Removable pesticide tank that hangs by its neck under a small spraying aircraft.

Heights from the neck's rim, mm:

- Hangs in a collar threaded M90 × 3 from 3.4 to 15.4 below the rim; a flat rubber seal presses on the rim
- An M4 screw through the collar, 9.4 below the rim, its tip at r 43, must stop the tank turning, 45° anticlockwise from the filler's direction, seen from above
- 5 litres below the filler's opening
- A bought weld-in filler, for a 36 hole and with a 48 flange, is reached in place from one side; a pump there hangs to 10 below the rim, beyond r 85
- Ground 336 below the rim; keep 50 clear
- Suction strainer 18 across, centred 15 off the axis toward the pump, its foot 255 below the rim
- Landing pulls the neck with about 600 N
- Swells and warms in use; 200 a year

At 200 a year a hollow 5 litre body with a thick neck suits rotational moulding: a cheap two-part tool, no core. HDPE resists pesticide and takes a welded filler. The mould parts through the neck, which is then opened, faced and threaded in the lathe.

Walls are 4 mm. At the thread's root about 1.9 mm remains round an 84 mm circle, or 500 mm², so 600 N gives 1.2 MPa. The thread is cut 0.5 mm under size, because the tank swells and grows with heat.

The body is 170 × 190 mm and 269 high, which leaves 67 mm to the ground. Big corner radii help the powder coat evenly. The shoulder falls from the neck at 42° to its axis and carries a 49 mm flat for the filler, which faces outward and up, clear of the pump.

A seat 4.5 mm wide in the neck takes the lock screw's tip and leaves 1.8 mm of wall behind it. The floor is hollowed between two runners.

CAD program (FreeCAD, mm):

```python
"""Tank, neck up. It stands on z = 0, its rim is at z = 269.4, and the filler faces +y."""

import math
import FreeCAD as App
import Part
from FreeCAD import Vector

ARM_HEIGHT = 380  # the plane of the aircraft's arms above the ground
PLATE_T = 2
PLATE_GAP = 36
INNER_Z = PLATE_GAP / 2
OUTER_Z = INNER_Z + PLATE_T
TANK_FLOOR, TANK_W, TANK_CORNER = 67, 170, 54
TANK_DEPTH, TANK_WALL = 190, 4  # 5 litres stand below the filler
HEEL_H, HEEL_W, HEEL_R, SOLE_R = 36, 22, 30, 9
SCOOP_UP, SCOOP_ARC, SCOOP_R, SCOOP_BLEND = 6, 98, 170, 9
NECK_FOOT, NECK_BLEND, TANK_SLOPE, TANK_SHOULDER = 247, 4, 42, 28
NECK_D = 90
NECK_THREAD = 17
NECK_PLAY = 0.5
NECK_EDGE = 1
COLLAR_D = 106
COLLAR_H = 44
COLLAR_DEEP = 23
LOCK_AT, LOCK_DEEP, LOCK_SEAT_D, LOCK_SEAT_DEEP = 135, 33, 4.5, 2.2  # a screw through the collar enters a seat in the neck, so that the tank can't turn; hole and seat are each timed to their thread
FILLER_SLANT, FILLER_RISE, FILLER_PAD_D, FILLER_PAD_ROUND, FILLER_PAD_DEEP = 33, 1.5, 54, 6, 12  # a flat on the rear shoulder, down the slope from the neck
FILLER_HOLE = 36
GASKET_T = 3
GASKET_SQUEEZE = 0.4
ROOF_T = COLLAR_H - COLLAR_DEEP
TANK_H = ARM_HEIGHT - OUTER_Z - ROOF_T - GASKET_T + GASKET_SQUEEZE - TANK_FLOOR

Z_AXIS = Vector(0, 0, 1)


def sin(angle):
    return math.sin(math.radians(angle))


def cos(angle):
    return math.cos(math.radians(angle))


def tan(angle):
    return math.tan(math.radians(angle))


def shift(z):
    return App.Placement(Vector(0, 0, z), App.Rotation())


def facing(origin, direction):
    """A place whose z points along direction."""
    return App.Placement(origin, App.Rotation(Z_AXIS, direction.cross(Z_AXIS), direction, "ZXY"))


def outline(points, rounds=()):
    """A half section in the XZ plane, to revolve; rounds: (corner, radius)."""
    rounds = dict(rounds)
    corners = [Vector(x, 0, z) for x, z in points]
    bends = []  # the points on each corner: one if sharp, three if round
    for i, corner in enumerate(corners):
        radius = rounds.get(points[i])
        if radius is None:
            bends.append([corner])
            continue
        back = (corners[i - 1] - corner).normalize()
        ahead = (corners[(i + 1) % len(corners)] - corner).normalize()
        half = back.getAngle(ahead) / 2
        reach = radius / math.tan(half)
        middle = corner + (back + ahead).normalize() * (radius / math.sin(half) - radius)
        bends.append([corner + back * reach, middle, corner + ahead * reach])
    edges = []
    for i, bend in enumerate(bends):
        edges.append(Part.makeLine(bends[i - 1][-1], bend[0]))
        if len(bend) == 3:
            edges.append(Part.Arc(*bend).toShape())
    return Part.Face(Part.Wire(edges))


def turned(section):
    """The section revolved about the z axis."""
    return section.revolve(Vector(0, 0, 0), Z_AXIS, 360)


def rounded_rectangle(inset, z):
    """The tank's plan, inset from its outer face, at height z."""
    x, y = TANK_W / 2 - TANK_CORNER, TANK_DEPTH / 2 - TANK_CORNER
    arcs = [Part.makeCircle(TANK_CORNER - inset, Vector(cx, cy, z), Z_AXIS, start, start + 90)
            for cx, cy, start in ((x, y, 0), (-x, y, 90), (-x, -y, 180), (x, -y, 270))]
    edges = []
    for i, arc in enumerate(arcs):
        following = arcs[(i + 1) % 4]
        edges += [arc, Part.makeLine(arc.valueAt(arc.LastParameter), following.valueAt(following.FirstParameter))]
    return Part.Wire(edges)


FILLER = facing(Vector(0, NECK_D / 2 + FILLER_SLANT * sin(TANK_SLOPE), NECK_FOOT - FILLER_SLANT * cos(TANK_SLOPE)), Vector(0, cos(TANK_SLOPE), sin(TANK_SLOPE))) * shift(FILLER_RISE)  # on the tank's flat
LOCK = App.Placement(Vector(0, 0, 0), App.Rotation(Z_AXIS, LOCK_AT)) * facing(Vector(COLLAR_D / 2, 0, -LOCK_DEEP), Vector(1, 0, 0))  # on the collar
LOCK_SEAT = shift(ARM_HEIGHT - OUTER_Z - TANK_FLOOR) * LOCK * shift((NECK_D - COLLAR_D) / 2)  # on the tank


def tank_body(inset, top):
    """All that lies inset or more inside the tank's outer face, up to top on the neck."""
    lean = math.degrees(math.atan2(HEEL_W, HEEL_H))
    heel = HEEL_H - inset + inset * tan(lean / 2)
    neck, root = NECK_D / 2 - inset, NECK_FOOT - inset * tan(TANK_SLOPE / 2)

    body = Part.makeLoft([rounded_rectangle(inset + heel * tan(lean), inset),
                          rounded_rectangle(inset, inset + heel),
                          rounded_rectangle(inset, top)], True, True)
    body = body.makeFillet(HEEL_R - inset, [e for e in body.Edges if abs(e.CenterOfMass.z - inset - heel) < 1e-3])
    body = body.makeFillet(SOLE_R - inset, [e for e in body.Edges if abs(e.CenterOfMass.z - inset) < 1e-3])
    body = body.common(turned(outline(
        [(0, -1), (TANK_W, -1), (TANK_W, root - (TANK_W - neck) / tan(TANK_SLOPE)), (neck, root), (neck, top + 1), (0, top + 1)],
        [((neck, root), NECK_BLEND + inset)])))
    shoulder = max([f for f in body.Faces if isinstance(f.Surface, Part.Cone)], key=lambda f: f.Area)
    body = body.makeFillet(TANK_SHOULDER - inset, [e for e in shoulder.Edges if e.BoundBox.ZMax < root - TANK_SHOULDER / 2])

    # the hollow between the two runners
    hinge = Vector(0, 0, SCOOP_UP + SCOOP_ARC)
    circle = Part.makeCircle(SCOOP_R + inset, hinge - Vector(0, SCOOP_ARC + SCOOP_R, 0), Z_AXIS)
    scoop = Part.Face(Part.Wire([circle])).revolve(hinge, Vector(1, 0, 0), 180)
    body = body.cut(scoop)
    crown = Part.Vertex(0, 0, SCOOP_UP + inset)
    hollow = min(body.Faces, key=lambda f: f.distToShape(crown)[0])
    body = body.makeFillet(SCOOP_BLEND - inset, hollow.Edges)

    # the filler's flat
    edge = FILLER_PAD_D / 2 - inset * tan(45 / 2)
    pad = outline([(0, -inset), (edge, -inset), (edge + FILLER_PAD_DEEP, -inset - FILLER_PAD_DEEP), (0, -inset - FILLER_PAD_DEEP)],
                  [((edge, -inset), FILLER_PAD_ROUND - inset)])
    return body.fuse(turned(pad).transformed(FILLER.toMatrix())).removeSplitter()


def hole(radius, depth, place):
    """A drill that goes down from place."""
    return Part.makeCylinder(radius, depth, Vector(0, 0, -depth)).transformed(place.toMatrix())


tank = tank_body(0, TANK_H).cut(tank_body(TANK_WALL, TANK_H + 1))
crest, foot = (NECK_D - NECK_PLAY) / 2, TANK_H - NECK_THREAD - 1
tank = tank.cut(turned(outline([(crest - NECK_EDGE, TANK_H), (NECK_D, TANK_H), (NECK_D, foot), (crest, foot), (crest, TANK_H - NECK_EDGE)])))
tank = tank.cut(hole(FILLER_HOLE / 2, 2 * TANK_WALL, FILLER))
tank = tank.cut(hole(LOCK_SEAT_D / 2, LOCK_SEAT_DEEP, LOCK_SEAT))

result = tank
Part.show(result)
```
